We need the beam that carries a laser head from side to side in a desktop engraver. The head and its carriage weigh 0.7 kg, and sag in the middle should stay under 0.05 mm. Positions are in mm from the machine's centre.

It rests on two plates with M4 threads at x ±222 and ±245 on its centreline. Those screws must be reached from above and have at least 0.3 of play each way, to settle the span.

The head rolls on 24 mm wheels with 90° rims, axes 20 above and below the beam's axis. The lower wheel runs to x ±186, the upper ones to ±214. A 6 mm wide belt passes on edge along the front and back, about 6.5 from the axis. A belt idler clamps on top with M5 slot nuts at x -254 and -236. Stay between x -269 and 259.

A 3 mm motor lead must cross from plate to plate, clear of the wheels. Quantity: 2,000 a year.

Wheels above and below, belts front and back and slot nuts on top all want a groove, so stock 20 × 20 mm V-slot in 6063-T6 does every job. With about 6,600 mm⁴ it sags 7 N × 444³ / (48 × 69,000 × 6,600) = 0.03 mm.

I saw it to 520 mm, from x -265 to 255, which leaves 4 mm at each end. Four 4.8 mm holes give the M4 screws 0.4 mm of play each way. Their seats are 8.5 mm wide and 7 mm deep, 1 mm below the groove's floor. The heads then bear on a flat and lie below the idler's slot nuts.

The lead runs through the section's own 4.2 mm bore. Two slots, 16 × 4 mm, open that bore from below at x ±199.5. They start at 191.5, beyond the lower wheel's last contact at 186. The four screw holes are drilled in one set-up, so that all four meet their threads within the 0.4 mm of play; the span itself is settled at assembly.

The model, in FreeCAD:

```python
"""Gantry rail. The origin is the middle of its axis, at x -5 from the machine's centre; z runs along the rail toward +x, y up."""

import FreeCAD as App
import Part
from FreeCAD import Vector

RAIL, RAIL_CORNER, RAIL_BORE = 20, 1.5, 4.2
SLOT_MOUTH, SLOT_OPENING, SLOT_WIDTH, SLOT_FLOOR = 9.2, 6.2, 12, 6
LIP, SLOT_DEPTH = 1.8, 6
FRAME_WIDTH = 500
SIDE_X = (FRAME_WIDTH - RAIL) / 2
GANTRY_LENGTH, GANTRY_SHIFT = 520, -5
GANTRY_SCREWS, GANTRY_HOLE, GANTRY_SEAT = (-18, 5), 4.8, (8.5, 7)  # from above, with play to settle the span on the frame; the heads lie under the idler's slot nuts
BORE_SLOT, BORE_SLOT_X = (16, 4), 199.5  # the left motor's lead enters and leaves the gantry rail's bore here, beyond the wheels' track


def mirrored(half):
    """The corners of one half, followed by their mirror images about the y axis."""
    return [*half, *[(-x, y) for x, y in reversed(half)]]


def rail_profile():
    top, waist = RAIL / 2, RAIL / 2 - SLOT_DEPTH + (SLOT_WIDTH - SLOT_FLOOR) / 2
    slot = mirrored([(SLOT_FLOOR / 2, top - SLOT_DEPTH), (SLOT_WIDTH / 2, waist), (SLOT_WIDTH / 2, top - LIP), (SLOT_OPENING / 2, top - LIP),
                     (SLOT_OPENING / 2, top - (SLOT_MOUTH - SLOT_OPENING) / 2), (SLOT_MOUTH / 2, top)])
    bottom = -GANTRY_LENGTH / 2
    bar = Part.makeBox(RAIL, RAIL, GANTRY_LENGTH, Vector(-RAIL / 2, -RAIL / 2, bottom))
    bar = bar.makeFillet(RAIL_CORNER, [e for e in bar.Edges if e.Length > RAIL + 1])
    points = [Vector(x, y, bottom) for x, y in slot]
    groove = Part.Face(Part.makePolygon(points + points[:1])).extrude(Vector(0, 0, GANTRY_LENGTH))
    for i in range(4):
        bar = bar.cut(groove.rotated(Vector(0, 0, 0), Vector(0, 0, 1), 90 * i))
    return bar.cut(Part.makeCylinder(RAIL_BORE / 2, GANTRY_LENGTH, Vector(0, 0, bottom)))


def bore_slot(z):
    """A slot along the rail, from its axis down through its underside."""
    length, width = BORE_SLOT
    r, h = width / 2, (length - width) / 2
    a, b = Vector(r, 0, z - h), Vector(r, 0, z + h)
    c, d = Vector(-r, 0, z + h), Vector(-r, 0, z - h)
    outline = Part.Wire([
        Part.LineSegment(a, b).toShape(),
        Part.Arc(b, Vector(0, 0, z + length / 2), c).toShape(),
        Part.LineSegment(c, d).toShape(),
        Part.Arc(d, Vector(0, 0, z - length / 2), a).toShape(),
    ])
    return Part.Face(outline).extrude(Vector(0, -RAIL / 2, 0))


GANTRY_HOLES = [s * (SIDE_X + x) - GANTRY_SHIFT for s in (-1, 1) for x in GANTRY_SCREWS]
BORE_SLOTS = [s * BORE_SLOT_X - GANTRY_SHIFT for s in (-1, 1)]

rail = rail_profile()
for z in GANTRY_HOLES:
    top = Vector(0, RAIL / 2, z)
    rail = rail.cut(Part.makeCylinder(GANTRY_SEAT[0] / 2, GANTRY_SEAT[1], top, Vector(0, -1, 0)))
    rail = rail.cut(Part.makeCylinder(GANTRY_HOLE / 2, RAIL + 1, top, Vector(0, -1, 0)))
for z in BORE_SLOTS:
    rail = rail.cut(bore_slot(z))

result = rail.removeSplitter()
Part.show(result)
```
